The metal shell of a USB socket must be earthed to the steel tube round it, without solder, when the unit is closed.

Requirements, with depths measured inwards from a ledge in the tube:
- The ledge is a ring from 22.6 to 24.2 mm diameter. A 24 mm cover clamps this part onto it; up to 0.3 mm of height can be given to it.
- The shell, 13.1 × 5.72 mm, stands on the tube's axis. Its mouth is 1.6 mm outside the ledge, and this part goes on over it.
- On each wide face of the shell, the middle 3.4 mm is rigid; latch fingers move on either side.
- A cup surrounds the shell from 0.9 mm depth, with its wall 4.36 mm from the axis and its floor at 8.9 mm.
- Contact must hold while the shell shifts by 0.1 to 0.2 mm, from −20 to 100 °C.
- 500 a year, without press tools.

One piece of hard 301 strip, 0.2 mm thick, serves as both clamped ring and spring. The ring is 24 mm across, so the cover holds it all round on the ledge.

The leaf is cut out of the ring's own window. Laid flat it is 8.9 mm long, and the 11 mm high window has room for it. Laser cutting and a mandrel are all the tooling it needs.

It is 3 mm wide, to stay on the rigid 3.4 mm between the latch fingers. From the window's edge it turns inwards, leans 14° towards the shell when free, 6° on the centred shell, and touches at a rounded crest 5.3 mm below the ledge. The long leaf softens the change in force when the shell shifts. The model shows the leaf free, as it is made. The centred shell pushes the crest back by 4.5 × (sin 14° − sin 6°) = 0.6 mm, of which 0.4 mm is left after a shift of 0.2 mm. A leaf made to lean only 6° would only just touch the centred shell, without force, and lose it as soon as the shell shifts away.

The tip flares out to ride over the shell's mouth during fitting. Free, the flare stands at 37° and its end is 0.3 mm outside the face of the centred shell, so it also finds its way over a shell that is 0.2 mm off centre. On the centred shell the flare turns to 45° and clears the cup's wall by about 0.2 mm. Both bends have an inside radius of 0.8 mm, four thicknesses, so that the hard strip doesn't crack.

The model, in build123d:

```python
"""Earth spring. Shim, clamped under the cap, whose leaf bonds the USB shield to the steel body.

z = 0 is the face against the cap; the ledge is at z = 0.2, and +Z points into the tube.
The leaf is drawn as it is bent when free; the centred shell pushes its crest back by 0.6 mm.
"""

from math import radians, sin
from build123d import *

CAP_SEAT_D = 24.2
MOUTH_W = 12.5
MOUTH_H = 5.12
SHELL_T = 0.3
SHELL_W, SHELL_H = MOUTH_W + 2 * SHELL_T, MOUTH_H + 2 * SHELL_T
CAP_PLAY, CAP_WINDOW_PLAY = 0.2, 0.3
CAP_D = CAP_SEAT_D - CAP_PLAY
CAP_WINDOW_W = SHELL_W + CAP_WINDOW_PLAY
EARTH_T, EARTH_R, EARTH_WINDOW_H = 0.2, 0.8, 11
LEAF_W, LEAF_L, LEAF_LEAN = 3, 4.5, 6  # bears on the shell between two latch fingers
FLARE_L, FLARE = 1.2, 45  # leads the leaf over the shell's mouth
LEAF_FREE = 8  # degrees that the leaf is bent further than it sits; lean and flare are those on the centred shell
LEAF_Y = SHELL_H / 2 + EARTH_T + EARTH_R + LEAF_L * sin(radians(LEAF_LEAN))
UP = (Align.CENTER, Align.CENTER, Align.MIN)

radius = EARTH_R + EARTH_T / 2
with BuildPart() as spring:
    with BuildSketch():
        Circle(CAP_D / 2)
        Rectangle(CAP_WINDOW_W, EARTH_WINDOW_H, mode=Mode.SUBTRACT)
    extrude(amount=EARTH_T)
    with BuildLine(Plane.YZ):
        root = Line((EARTH_WINDOW_H / 2, EARTH_T / 2), (LEAF_Y, EARTH_T / 2))
        knee = CenterArc(root @ 1 + (0, radius), radius, -90, LEAF_LEAN + LEAF_FREE - 90)
        Line(knee @ 1, knee @ 1 + knee % 1 * LEAF_L)
        crest = CenterArc(knee.arc_center + knee % 1 * LEAF_L, radius, 180 + LEAF_LEAN + LEAF_FREE, -LEAF_LEAN - FLARE)
        Line(crest @ 1, crest @ 1 + crest % 1 * FLARE_L)
    with BuildSketch(Plane.XZ.offset(-EARTH_WINDOW_H / 2)):
        Rectangle(LEAF_W, EARTH_T, align=UP[1:])
    sweep()

result = spring.part
```
